- Carries the spinning tail of a toy on the end of its drive shaft, and limits the shaft's end play.
- Datum: rear face of the gearbox; distances run rearward.
- Shaft: 1.2 mm wire with a knurled end, reaching to 3.0.
- Gearbox: a 3.8 mm hole through a 1.2 mm wall. Inside, a bearing wall begins 2.3 mm deep. End play here should be 0.25 mm.
- Tail: a fork 2.4 thick with a 2.92 mm eye, middle plane at 5.8. It goes on from the end or the side, at any angle, and needs a shoulder to stop against.
- Loads: 0.25 N turning at 3,000 rpm in the tail's plane; 0.16 mN m; a child's push when the tail goes on.
- The wire's end must not be exposed.
- 200,000 a year.

All its work is on one axis, so the hub is a stepped round piece. Moulding it in ABS, with a core pin for the bore, is cheaper than turning at this number.

The bore is 1.185 mm, and the knurl on the 1.2 mm wire bites into it. It is blind and 4.75 deep. The shaft bottoms there, which sets the 0.25 mm play without a gauge and covers the wire's end. A 3.2 mm hub reaches 1.75 mm into the gearbox. That lengthens the grip and still stays 0.55 mm short of the bearing wall, or 0.3 mm when the play is taken up and the flange meets the rear face.

The 9.5 mm flange meets the rear face when the child pushes the tail on. Behind it the piece steps down to 5.4 and then 3.6 mm, whose end is the tail's shoulder. The spigot is a plain 3 mm, so the fork grips it at any angle. All roots but the spigot's have 0.3 mm radii.

The part in CadQuery (millimetres):

```python
"""Tail hub.

z runs rearward from the flange's front face, which stands 0.25 behind the gearbox's rear face.
BOX_X and TAIL_X are measured forward from an origin in the toy's body, SHAFT_X forward from the gearbox's rear face.
"""

import math

import cadquery as cq

PIN_D = 3.0  # the spigot, in the pin size that the whole kit shares
LEAD_IN, ROOT_R = 0.3, 0.3
BOX_X = -11.3  # rear face of the gearbox
SHAFT_D = 1.2
SHAFT_X = -3.0
KNURL_GRIP = 0.015  # on the plain wire; the knurls stand proud of it and bite
END_FLOAT = 0.25  # at each end piece
FLANGE_D, FLANGE_T, FLANGE_EDGE_R, STEP_D, STEP_T, HUB_D, HUB_L = 9.5, 1.2, 0.5, 5.4, 1.2, 3.2, 2.0
SPIGOT_L, SPIGOT_R, TAIL_STOP_D = 5.2, 1.0, 3.6
TAIL_X = -17.1
TAIL_FORK_T = 2.4


def press_bore(part, diameter, depth=None):
    """A bore from the current workplane, with a lead-in."""
    return part.cskHole(diameter, diameter + LEAD_IN, 50, depth)


def end_piece(start, steps, shaft_end):
    """Steps (diameter, z where it ends) from start up to a rounded spigot; the shaft is pressed in from below until it bottoms."""
    part = cq.Workplane("XY")
    for z0, (diameter, z1) in zip([start, *(z for _, z in steps)], steps):
        part = part.union(cq.Workplane("XY", origin=(0, 0, z0)).circle(diameter / 2).extrude(z1 - z0))
    part = part.faces(">Z").edges().fillet(SPIGOT_R)
    return press_bore(part.faces("<Z").workplane(), SHAFT_D - KNURL_GRIP, shaft_end - start)


step, stop = FLANGE_T + STEP_T, BOX_X - END_FLOAT - TAIL_X - TAIL_FORK_T / 2
part = end_piece(
    -HUB_L,
    [(HUB_D, 0), (FLANGE_D, FLANGE_T), (STEP_D, step), (TAIL_STOP_D, stop), (PIN_D, step + SPIGOT_L)],
    -SHAFT_X - END_FLOAT,
)
part = part.edges(cq.selectors.RadiusNthSelector(-1)).edges(">Z").fillet(FLANGE_EDGE_R)
roots = [(diameter / 2, z) for diameter, z in ((HUB_D, 0), (STEP_D, FLANGE_T), (TAIL_STOP_D, step))]
part = (
    part.edges("%CIRCLE")
    .filter(lambda e: any(math.dist((e.radius(), e.Center().z), root) < 1e-4 for root in roots))
    .fillet(ROOT_R)
)

result = part
```
